Four times on each car, in front of a wheel, something must push splinters, film and ice off the rail before the tyre reaches them, at up to 140 m/min and between -30 and +40 °C. The rail's head is 50 mm wide, with its top 75 mm and its underside 55 mm above the floor; two M8 bolts at 99 mm, each 25 mm from the rail's middle, clamp the piece between a steel face and a 30 mm high strip. It must do no harm if it touches the rail, and its height has to be settable on site as tyres wear; 600 a year.

Something that may touch a rail at speed should be softer than the rail and slippery, and it must not soak up water that then freezes. Acetal fits, and a flat 5 mm plate can be laser-cut.

The plate is 76 × 72 mm with a notch that fits over the rail's head with 3 mm of air at both sides and, before the tyres sink under load, 1 mm above. Its two legs, each 10 mm wide, reach down to 42 mm above the floor, 13 mm below the head's underside, so the flanks are cleared of loose pieces as well as the top.

The bolts pass through upright slots, 9 mm wide, that let the piece move 2 mm up or down. Whatever lies flatter than the gap on top passes beneath: at 3 mm that would be flat film and a crust of ice, at 1 mm still a thin skin of either, so the edge is let down onto the rail itself. This must be done on site with a full pallet aboard, when the tyres have sunk by an estimated 1 mm. The edge then rests on the rail near the middle of the slots, with about 2 mm left upward for worn tyres and downward for a worn edge. Set under an empty car, it would be pressed hard onto the rail by the next pallet.

Without its pallet the car rises again by an estimated 0.5 to 0.7 mm. Film and ice thinner than that still pass beneath, and ice that is frozen fast may wear the edge instead of yielding, so for these the plate alone misses the need. What remains must be taken off the rail by hand before the car runs, as a braked wheel can slide on it. Only a sprung blade would follow the tyres, and a clamped plate can't do that; whether to add one is for the lead engineer to decide. Above the slots 8.5 mm of plastic remains, and the clamping strip spreads the bolts' pressure over it.

The part in CadQuery (millimetres):

```python
"""Rail scraper, drawn flat: x across from the rail's middle, y up from the bolts' height, 99 above the floor, z through the plate."""

import cadquery as cq

CLEAR = {5: 5.5, 6: 6.6, 8: 9, 10: 11, 12: 13.5, 14: 15.5, 20: 22}  # ISO 273, medium
BASE_T = 8
HEAD_W = 50
HEAD_H = 20
WEB_H = 20
FOOT_T = 10
FOOT_Z = 17
BASE_Z = FOOT_Z + FOOT_T
WEB_Z = BASE_Z + BASE_T
HEAD_Z = WEB_Z + WEB_H
RAIL_TOP = HEAD_Z + HEAD_H
SCRAPER, SCRAPER_Z, SCRAPER_BOLT, SCRAPER_GAP = (76, 72, 5), 42, (25, 99), 3
SCRAPER_SET = 2  # its slots let it be set up or down
SCRAPER_AIR = 1  # above the rail, until the tyres sink under load; on site the edge is set onto the rail
BOTH = (-1, 1)


def mirrored(half):
    """A whole outline from its right half."""
    return [*half, *[(-u, v) for u, v in half[::-1] if u]]


w, h, t = SCRAPER
low, notch = SCRAPER_Z - SCRAPER_BOLT[1], RAIL_TOP + SCRAPER_AIR - SCRAPER_BOLT[1]
corners = mirrored([(HEAD_W / 2 + SCRAPER_GAP, notch), (HEAD_W / 2 + SCRAPER_GAP, low), (w / 2, low), (w / 2, low + h)])

result = (
    cq.Workplane("XY")
    .polyline(corners)
    .close()
    .extrude(t)
    .edges("|Z")
    .fillet(1)
    .faces(">Z")
    .workplane(origin=(0, 0, 0))
    .pushPoints([(s * SCRAPER_BOLT[0], 0) for s in BOTH])
    .slot2D(2 * SCRAPER_SET + CLEAR[8], CLEAR[8], 90)
    .cutThruAll()
)
```
